The tilting head of a glass lifter is worked through a pair of rocker plates, and this pin is what they pivot on. Measuring from the middle, each plate starts at 81 mm, is 15 mm thick and has a 25 mm reamed hole. Between the plates the pin turns in two bronze bushes of 30 mm bore, which lie from 43.5 to 73.5 mm either side; loose thrust washers fill most of the rest. The plates must sit tight at their spacing, turn with the pin and come off for service. The worst radial load is 100 kN, half on each plate, over about 75 degrees of slow rocking outdoors. We build 60 a year.

Fifty kilonewtons act at the middle of each plate, 30 mm out from the middle of the bush. Between the bushes the bending reaches 50 kN × 30 mm = 1,500 N m, which gives about 570 MPa on 30 mm. Mild steel would bend, so the pin is turned from tempered 42CrMo4 with a yield of 750 MPa, then ground.

The body is 29.95 mm, to turn freely in the bushes. At 81 mm it steps down to 24.95 mm, and the shoulders set the plates' spacing without loose sleeves. At the step the stress is about 250 MPa.

Both ends are tapped M8 for a screw that draws a cap against the plate. The pin is 190 mm long, 1 mm short of each plate's outer face. The cap therefore lands on the plate and not on the pin, even when the plate was rolled thin. Chamfers of 1 mm lead the ends into the holes.

The model, in CadQuery:

```python
"""Rocker foot pin."""

import cadquery as cq

PLATE, THICK_PLATE, HEAVY_PLATE = 12, 15, 20  # the machine's plate thicknesses; the rocker plates are of the middle one
PLAY = 0.05  # comes off every pin that turns or slides in
SPIGOT_SHORT = 1  # a shouldered pin ends this far inside the plates that its caps clamp, so that they still clamp a plate that was rolled thin
CAP_T = 6
LINK_PIN = 25
ROD_D = 30
STAGE_2 = (40, 50.5)  # the lifter's inner boom tube, a hexagon: from its axis to the upright faces, and to the slanted faces
TIP_IN = STAGE_2[0]
TIP_OUT = TIP_IN + HEAVY_PLATE
LINK_IN = TIP_OUT + CAP_T + 2  # two 12 mm links move just inside the rocker plates, and clear the caps of the pin on which the head tilts
ROCKER_IN = LINK_IN + PLATE + 1
ROCKER_OUT = ROCKER_IN + THICK_PLATE


def turned(*profile):
    """A round piece from its half section (radius, z)."""
    return cq.Workplane("XZ").polyline(list(profile)).close().revolve(360, (0, 0), (0, 1))


def blind(d, pitch, mouth, depth):
    """A tapped hole down from z = mouth, its tap drill three pitches deeper and ending in the drill's point."""
    core, deep = (d - pitch) / 2, depth + 3 * pitch
    return turned(
        (0, mouth),
        (d / 2, mouth),
        (d / 2, mouth - depth),
        (core, mouth - depth),
        (core, mouth - deep),
        (0, mouth - deep - 0.6 * core),
    )


length = 2 * ROCKER_OUT
d = ROD_D
end_d = LINK_PIN
end_l = THICK_PLATE

half, r = length / 2 - SPIGOT_SHORT, (d - PLAY) / 2
end, shoulder = (end_d - PLAY) / 2, length / 2 - end_l
upper = [
    (r, shoulder - 0.5),
    (r - 0.5, shoulder),
    (end, shoulder),
    (end, half - 1),
    (end - 1, half),
    (0, half),
]
pin = turned(*[(x, -z) for x, z in reversed(upper)], *upper)

hole = blind(8, 1.25, half, 18)
result = pin.cut(hole).cut(hole.mirror("XY"))
```
